- Job: carry one end of a pool cleaner's swinging axle in a long slot, and shift that end along the slot whenever the travel reverses. The nearby wheel, 140 mm across, must supply the motion.
- Axle: 12 mm stainless bar; it must turn freely in the part.
- Slot: 18.4 mm high, with 37 mm of travel. The base's weight rests on the part through the slot's roof, which is about 5 mm wide at its narrowest.
- Datum: the outer face of the slot's rim, outward positive. The wheel's hub, 18 mm across, starts at 2.7 mm. It has two opposite notches, 4 mm wide, with floors at 9.7 mm.
- The full shift must finish within 400 mm of travel. After that the part must slip without harm.
- Load: 46 N from the roof, when the cleaner stands full of water on the poolside.
- Runs wet in chlorinated water, without grease.
- 20,000 a year.

The weight on the slot's roof gives grip, so a round part that turns with the wheel will roll along the roof and take the axle with it. At 18 mm across it clears the slot by 0.4 mm. The 37 mm shift then takes 37/9 x (70 + 9) = 325 mm of travel, inside the 400 allowed.

Two dogs, 3.6 mm wide and 7 mm long, reach into the hub's notches with about 0.4 mm of side play. They stand on a flange of 21 x 2.2 mm, which keeps the part from slipping inward through the slot. The bore is 12.24 mm, for free running on the axle.

I mould it in acetal, which runs wet on steel without grease and stands the slipping at the stop. The mould parts under the flange: the cavity forms the dogs and the core the bore, so no slide is needed. The 10 mm barrel tapers slightly for release.

The part in build123d (millimetres):

```python
"""Steering roller. The bush in the long slot. Its wheel turns it, so it rolls under the slot's roof against the travel and swings the axle
within 330 mm of each reversal, whatever the load; at the stop it slips.
z points outward, to the wheel; z = 0 is the flange's inner face, 0.2 mm outward of the rim's outer face."""

import math
from build123d import *

DRAFT = 1
AXLE_D = 12
HUB_R = 9
BUSH_D = 18
BUSH_FLANGE_D = 21
BUSH_FLANGE = 2.2
BUSH_L = 10
DOG_W = 3.6
DOG_L = 7


def tan(angle):
    return math.tan(math.radians(angle))


def drafted(outline, z0, z1, draft=DRAFT):
    """A prism from z0 to z1 that narrows by the draft. outline(inset) gives its section as a wire."""
    inset = abs(z1 - z0) * tan(draft)
    return Solid.make_loft([Pos(0, 0, z0) * outline(0), Pos(0, 0, z1) * outline(inset)], ruled=True)


def oblong(w, l, r):
    with BuildSketch() as sketch:
        RectangleRounded(w, l, r)
    return sketch.wire()


def block(w, l, r, z0, z1, draft=DRAFT, at=(0, 0)):
    """A box with round corners, w x l at z0, that narrows toward z1."""
    return Pos(*at) * drafted(lambda i: oblong(w - 2 * i, l - 2 * i, max(r - i, 0.3)), z0, z1, draft)


def turned(*points):
    """A solid of revolution about z through (radius, z) points."""
    return Solid.revolve(Face(Wire.make_polygon([(r, 0, z) for r, z in points])), 360, Axis.Z)


def make_bush():
    bore, out = AXLE_D / 2 + 0.12, BUSH_D / 2
    with BuildPart() as bush:
        add(turned((bore + 0.5, -BUSH_L), (out - 0.6, -BUSH_L), (out - 0.1, 0.6 - BUSH_L), (out, 0), (BUSH_FLANGE_D / 2, 0), (BUSH_FLANGE_D / 2 - 0.1, BUSH_FLANGE),
                   (bore, BUSH_FLANGE), (bore + 0.11, 0.4 - BUSH_L)))
    return bush.solid()


bore, tip = AXLE_D / 2 + 0.3, BUSH_FLANGE + DOG_L
with BuildPart() as dogs:
    add(turned((bore, 1), (HUB_R, 1), (HUB_R - 0.1, tip), (bore + 0.1, tip)))
    add(block(2 * HUB_R + 2, DOG_W, 0.5, 1, tip, 0.5), mode=Mode.INTERSECT)
with BuildPart() as roller:
    add([make_bush(), dogs.part])

result = roller.solid()
```
